Rain must stay off the electrics in a cargo drone's tail hub, and this cover does that. Datum: aircraft centre, x toward the tail, z from the hub's mid-plane, in mm. The cover's front is its +x end, away from the aircraft's centre.

- The deck's top is at z = 31.9, with M3 threads at x = 250 and 286, y = ±131.
- A foam strip, 8 wide and 5 high, lies on the deck along x = 241 and y = ±123. It seals when squeezed to 3.5. From about x = 300 it runs on inside the cover, along y = ±117 and across at x = 370, and stands free there as a dam.
- From x = 302 outward the hub's sides need covering too, down to a lower cover at z = −14. That cover's outline is y = ±128, with its front at x = 438.
- The arm's block, 46 wide, stands up to z = 44 from x = 378 to 442.

Battery plugs occupy everything up to x = 190. Blades pass beyond x = 475, from z = 130 up. Rotor wash presses with up to 400 Pa. It gets knocks and sun; 300 a year.

Knocks and sun point to a tough plastic, and I choose a light-stable PC-ABS. Thermoforming would suit 300 a year, but the screw feet would have to be glued on. Injection moulding makes them in one piece with the shell.

The wall is 2.2 mm. Flat facets with rounded edges stiffen it against the wash, and the roof reaches z = 110. The upright walls lean 4°, so the shell leaves the mould without slides.

Behind x = 302 the rim ends 3.5 mm above the deck and presses on the foam. Four ears stand on 7 mm feet of the same height, so tightening the screws can't crush the foam further. Ahead of x = 302 a skirt drops to z = −14 and covers the hub's sides. A notch in its front lets the arm through and rests over the block's top. It leaves a slot open on each side of the block; water that runs in there over the deck is stopped by the foam dam.

The model, in CadQuery:

```python
"""Tail canopy."""

import math
import cadquery as cq


def sin(degrees):
    return math.sin(math.radians(degrees))


def cos(degrees):
    return math.cos(math.radians(degrees))


def tan(degrees):
    return math.tan(math.radians(degrees))


CLEAR = {3: 3.4, 4: 4.5, 5: 5.5, 6: 6.6, 8: 9.0}
BLOCK_H = 55.8
BLOCK_TOP = BLOCK_H / 2
CROWN_W = 46
CROWN_Z = 44
DRAFT = 1
DECK = 4
DECK_Z = BLOCK_TOP + DECK
COVER_WALL, COVER_R, COVER_LEAN = 2.2, 9, 4
RIM_Z, RIM_Y, RIM_CORNER_X, RIM_FRONT_X, CHEEK_ANGLE = -14, 128, 424, 438, 11
SKIRT_X = 302
NOTCH_Y = 58
TAIL_EARS_X, CANOPY_EAR_Y, CANOPY_EAR_R = (250, 286), 131, 5.5  # screwed to the deck
SEAL_GAP = 3.5
CANOPY_FOOT_D = 7
TAIL_BACK_X = 236
SKIRT = [((0, RIM_Y, RIM_Z), 90, COVER_LEAN), ((RIM_CORNER_X, RIM_Y, RIM_Z), CHEEK_ANGLE, COVER_LEAN), ((RIM_FRONT_X, 0, RIM_Z), 0, COVER_LEAN)]
TAIL_SHELL = SKIRT + [((TAIL_BACK_X, 0, RIM_Z), 180, COVER_LEAN), ((300, 122, 72), 90, 42), ((424, 122, 56), 40, 35), ((395, 0, 110), 0, 55), ((296, 0, 110), 180, 48), ((0, 0, 110), 0, 90)]


def faceted(facets, wall=0.0, radius=COVER_R, sides=(1, -1)):
    """The body under a set of facets, with rounded edges; with a wall, the room inside it."""
    core = cq.Workplane("XY", origin=(300, 0, 60)).box(400, 320, 240)
    for (x, y, z), heading, lean in facets:
        for s in sides if heading % 180 else (1,):
            normal = cq.Vector(cos(heading) * cos(lean), s * sin(heading) * cos(lean), sin(lean))
            plane = cq.Plane(cq.Vector(x, s * y, z) - normal * radius, normal=normal)
            core = core.cut(cq.Workplane(plane).rect(2000, 2000).extrude(1000))
    skins = core.solids().shell(radius - wall).shells().vals()
    outer = max(skins, key=lambda skin: skin.BoundingBox().DiagonalLength)
    return cq.Workplane(obj=cq.Solid.makeSolid(outer))


def canopy_body(wall=0.0):
    below = cq.Workplane("XY", origin=(300, 0, RIM_Z)).rect(600, 600).extrude(-100)
    return faceted(TAIL_SHELL, wall).cut(below)


EAR_Z = DECK_Z + SEAL_GAP


def under_the_rim(low=RIM_Z - 2):
    """What a canopy leaves free for the hub and the seal, behind its skirt."""
    return (
        cq.Workplane("XZ")
        .polyline([(100, low), (SKIRT_X + (EAR_Z - low) * tan(2), low), (SKIRT_X, EAR_Z), (100, EAR_Z)])
        .close()
        .extrude(2 * RIM_Y, both=True)
        .edges("|Y").edges(">Z").edges(">X")
        .fillet(4)
    )


def canopy_ears():
    """Each stands on a foot, which sets how far the seal is squeezed."""
    r = CANOPY_EAR_R
    spots = [(x, CANOPY_EAR_Y) for x in TAIL_EARS_X]
    plates = (
        cq.Workplane("XY", origin=(0, 0, EAR_Z))
        .pushPoints([(x, y - 1) for x, y in spots])
        .rect(2 * r, 2 * r + 2)
        .extrude(COVER_WALL)
        .edges("|Z and >Y")
        .fillet(2.5)
    )
    deck = cq.Workplane("XY", origin=(0, 0, DECK_Z))
    foot = cq.Solid.makeCone(CANOPY_FOOT_D / 2, CANOPY_FOOT_D / 2 + SEAL_GAP * tan(DRAFT), SEAL_GAP)
    feet = deck.pushPoints(spots).eachpoint(lambda loc: foot.moved(loc), True)
    holes = deck.pushPoints(spots).circle(CLEAR[3] / 2).extrude(DECK_Z)
    return plates.union(feet).cut(holes).mirror("XZ", union=True)


def arm_notch():
    """Its top lies on the top of the arm's block."""
    half = [(NOTCH_Y + 1.5, RIM_Z - 2), (NOTCH_Y, DECK_Z + 3), (CROWN_W / 2 + 2, CROWN_Z)]
    return (
        cq.Workplane("YZ", origin=(RIM_CORNER_X - 6, 0, 0))
        .polyline(half + [(-y, z) for y, z in reversed(half)])
        .close()
        .extrude(30)
        .edges("|X").edges(">>Z[1]")
        .fillet(4)
        .edges("|X").edges(">Z")
        .fillet(3)
    )


result = (
    canopy_body()
    .cut(canopy_body(COVER_WALL))
    .cut(under_the_rim())
    .cut(arm_notch())
    .union(canopy_ears())
)
```
